- Caps a robot's lift mast and holds the upper end of its ball screw. Datum: the mast's middle, at its top.
- Mast: 80 (x) × 40 (y), with M8 threads at x ±20.
- Screw axis at (20, 42), in two bearings 12 × 28 × 8 put in from above; a cover over them has four M4 on a 38 circle.
- On top stands a motor housing, 60 square with a 50 bore, four M5 on a 70 circle.
- Underneath: a buffer with a 10 long M6 stud at (−12, 58), and an M8 × 1 switch at (−32, 57).
- A sheet cover lies against the side at x 52, held by M4 at y 31 and 47, 12 above the datum.
- The screw pulls down with up to 320 N, and up if the lift runs onto its lower stop.
- Dusty stable. Ten a year.

Bearings, motor and mast must share one alignment, so I mill the head from a single block of 6061 and anodise it.

It is 24 mm thick with a 2 mm boss on top. The boss, 49.97 mm across, centres the motor housing on the same axis as the 28 mm seat. The seat is 16 mm deep for both bearings and leaves a 10 mm floor with a 23 mm hole. Downward pull rests on that floor; the bolted cover takes the upward case.

The screw hangs 22 mm behind the mast's rear face, so its pull tries to tip the head over that edge. The two M8 screws stand 20 mm inside it: 320 × 22 / 20 = 352 N. Nearly all of it falls on the right-hand screw, which is in line with the ball screw, and is still little for M8.

The outline runs from x −40 to 52 and y −20 to 76. That covers the mast, takes in every thread, and puts the right side where the sheet cover needs it.

The part in build123d (millimetres):

```python
"""Mast head. Fixed bearings of the ball screw, upper buffer and switch.

The mast's middle lies at x = 0, y = 285, and its top at z = 0.
"""

import math
from build123d import *

def sin(degrees):
    return math.sin(math.radians(degrees))


def cos(degrees):
    return math.cos(math.radians(degrees))


def tan(degrees):
    return math.tan(math.radians(degrees))


def corners(a, b, about=(0, 0)):
    """The four corners of a rectangle of half sizes a and b."""
    return [(about[0] + i * a, about[1] + j * b) for i in (-1, 1) for j in (-1, 1)]


def bolt_circle(d, about=(0, 0)):
    return corners(d / 2 * cos(45), d / 2 * sin(45), about)


PITCH = {3: 0.5, 4: 0.7, 5: 0.8, 6: 1, 8: 1.25, 12: 1.75}  # ISO 261 coarse
TAP_DRILL = {3: 2.5, 4: 3.3, 5: 4.2, 6: 5, 8: 6.8}
CLEAR = {3: 3.4, 4: 4.5, 5: 5.5, 6: 6.6, 8: 9}  # ISO 273 medium
BEARINGS = {6000: (10, 26, 8), 6001: (12, 28, 8), 6004: (20, 42, 12), 6805: (25, 37, 7), 6903: (17, 30, 7)}  # ISO 15: bore, outside, width
PILOT = 50
FLANGE_HOLES = bolt_circle(70)
LEAD_IN = 0.5
SLIP = 0.03
SNUG = 0.02
MAST_Y = 285
MAST_W = 80
MAST_D = 40
MAST_FRONT = MAST_Y - MAST_D / 2
MAST_SLOT = 20
LEAD_SCREW = (MAST_SLOT, 327)
HEAD_T, BOSS, HEAD_BORE = 24, 2, 23
COVER_HOLES = bolt_circle(38, LEAD_SCREW)
LIFT_BUFFER = (20, 6, 10, 25)
BUFFER_AT, LIFT_SWITCH_AT = (-12, 343), (-32, 342)
SCREW_COVER_X = 52
SCREW_COVER_HOLE_Y, SCREW_COVER_HOLE = (316, 332), 12  # the sheet cover's screws: their y, and their height over the head's underside
ADD = Mode.ADD
CUT = Mode.SUBTRACT
CENTRE = [(0, 0)]


def across(axis, at):
    """The sketch plane square to an axis: (y, z) across X, (x, z) across Y, (x, y) across Z."""
    return {"X": Plane.YZ.offset(at), "Y": Plane.XZ.offset(-at), "Z": Plane.XY.offset(at)}[axis]


def point(axis, spot, at):
    return across(axis, at).from_local_coords(tuple(spot))


def push(sketch, axis, span, mode=ADD):
    extrude(sketch.sketch, amount=span[1] - span[0], dir=point(axis, (0, 0), 1), mode=mode)


def rod(d, span, spots=CENTRE, axis="Z", mode=ADD):
    with BuildSketch(across(axis, span[0])) as sketch, Locations(*spots):
        Circle(d / 2)
    push(sketch, axis, span, mode)


def holes(d, span, spots=CENTRE, axis="Z"):
    rod(d, span, spots, axis, CUT)


def outline(points):
    """A polygon whose points are (u, v), or (u, v, radius) where the corner is round."""
    with BuildSketch() as sketch:
        Polygon(*(p[:2] for p in points), align=None)
        for u, v, radius in (p for p in points if len(p) == 3):
            fillet(sketch.vertices().sort_by_distance((u, v, 0))[0], radius)
    return sketch.sketch


def prism(points, span, axis="Z", mode=ADD):
    extrude(across(axis, span[0]) * outline(points), amount=span[1] - span[0], dir=point(axis, (0, 0), 1), mode=mode)


def turned(profile, mode=ADD):
    """A profile of (radius, z) revolved about Z."""
    revolve(Plane.XZ * outline(profile), Axis.Z, mode=mode)


def sunk(profile, spots, axis, face, into):
    """Holes of a turned profile (radius, depth) that enter a face along +axis (into = 1) or -axis."""
    with BuildPart() as tool:
        turned(profile)
    way = point(axis, (0, 0), into)
    add([Location(Plane(point(axis, spot, face), z_dir=way)) * tool.part for spot in spots], mode=CUT)


def tap_drill_depth(m, depth):
    return depth + 2 * PITCH[m]


def tapped(m, depth, spots, axis, face, into):
    """Blind tapped holes, with the tap drill's run-out and point."""
    r, end = TAP_DRILL[m] / 2, tap_drill_depth(m, depth)
    sunk([(0, 0), (m / 2, 0), (m / 2, depth), (r, depth), (r, end), (0, end + r / tan(59))], spots, axis, face, into)


def seat(d, depth, spots, axis, face, into):
    """A flat-bottomed bore with a lead-in."""
    sunk([(0, 0), (d / 2 + LEAD_IN, 0), (d / 2, LEAD_IN), (d / 2, depth), (0, depth)], spots, axis, face, into)


def shifted(spots, about):
    return [(u + about[0], v + about[1]) for u, v in spots]


MAST_CORES = [(-MAST_SLOT, MAST_Y), (MAST_SLOT, MAST_Y)]
HEAD_OUTLINE = [(-MAST_W / 2, MAST_FRONT, 3), (SCREW_COVER_X, MAST_FRONT, 3), (SCREW_COVER_X, 361, 3), (-MAST_W / 2, 361, 3)]


def pilot_boss(top, spots):
    sunk_in = PILOT - SLIP
    with Locations(*((u, v, top) for u, v in spots)):
        Cylinder(sunk_in / 2, BOSS - LEAD_IN, align=(Align.CENTER, Align.CENTER, Align.MIN))
        with Locations((0, 0, BOSS - LEAD_IN)):
            Cone(sunk_in / 2, sunk_in / 2 - LEAD_IN, LEAD_IN, align=(Align.CENTER, Align.CENTER, Align.MIN))


_, outside, width = BEARINGS[6001]
with BuildPart() as head:
    prism(HEAD_OUTLINE, (0, HEAD_T))
    pilot_boss(HEAD_T, [LEAD_SCREW])
    holes(HEAD_BORE, (0, HEAD_T + BOSS), [LEAD_SCREW])
    seat(outside - SNUG, 2 * width, [LEAD_SCREW], "Z", HEAD_T + BOSS, -1)
    holes(CLEAR[8], (0, HEAD_T), MAST_CORES)
    holes(8, (0, HEAD_T), [LIFT_SWITCH_AT])
    tapped(5, 14, shifted(FLANGE_HOLES, LEAD_SCREW), "Z", HEAD_T, -1)
    tapped(4, 9, COVER_HOLES, "Z", HEAD_T + BOSS, -1)
    tapped(LIFT_BUFFER[1], LIFT_BUFFER[2] + 2, [BUFFER_AT], "Z", 0, 1)
    tapped(4, 8, [(y, SCREW_COVER_HOLE) for y in SCREW_COVER_HOLE_Y], "X", SCREW_COVER_X, -1)

result = head.part
```
